- Closes a vehicle's body behind its castors and keeps their spray out. One per vehicle, 20 a year.
- Datum: the underside of the lower cross tube, on the vehicle's centre line.
- It is welded to the front of two cross tubes, each 50 mm square and 1,400 mm long, at heights of 0 to 50 and 550 to 600 mm. Posts 50 mm wide join them outside their ends, up to 550 mm.
- Above 550 mm, lengthwise tubes pass forward outside x = ±700 mm.
- Outrigger supports press down on the upper cross tube with 9.2 kN each, at x = ±240 mm. That tube has a section modulus of 7.8 cm³ and yields at 355 MPa.
- A castor tyre sweeps past about 40 mm in front.

The upper tube can't carry the outriggers alone: 9.2 kN × 0.46 m = 4.2 kN m would stress it with 540 MPa. A sheet welded to both tubes makes them the flanges of a beam 550 mm deep. Shear in a 3 mm web is then 9,200 / (595 × 3) = 5 MPa.

So one flat S235 sheet closes the body and carries load, and it takes only 3 mm of the tyre's room.

It is 1,490 mm wide and 595 mm high. Its edges stop 5 mm short of the frame's outer faces at the sides and top, clear of the tubes' round corners. The two upper corners are notched for the lengthwise tubes. It is laser-cut without bends, welded and painted with the frame.

The model, in CadQuery:

```python
"""Step bulkhead. It is also the web under the cross member that the outriggers bear on.

Drawn lying flat: y is up, and the underside of the lower cross tube is at y = 340. The tubes' front is at z = 0, and z points forward.
"""

import cadquery as cq

HALF = 750
TUB = 340
DECK = 890
TUBE = 50
TUBE_R = 5
SHEET = 3
INNER = HALF - TUBE

half, top = HALF - TUBE_R, DECK + TUBE - TUBE_R

result = (
    cq.Workplane("XY")
    .polyline([(-half, TUB), (half, TUB), (half, DECK), (INNER, DECK), (INNER, top), (-INNER, top), (-INNER, DECK), (-half, DECK)])
    .close()
    .extrude(SHEET)
)
```
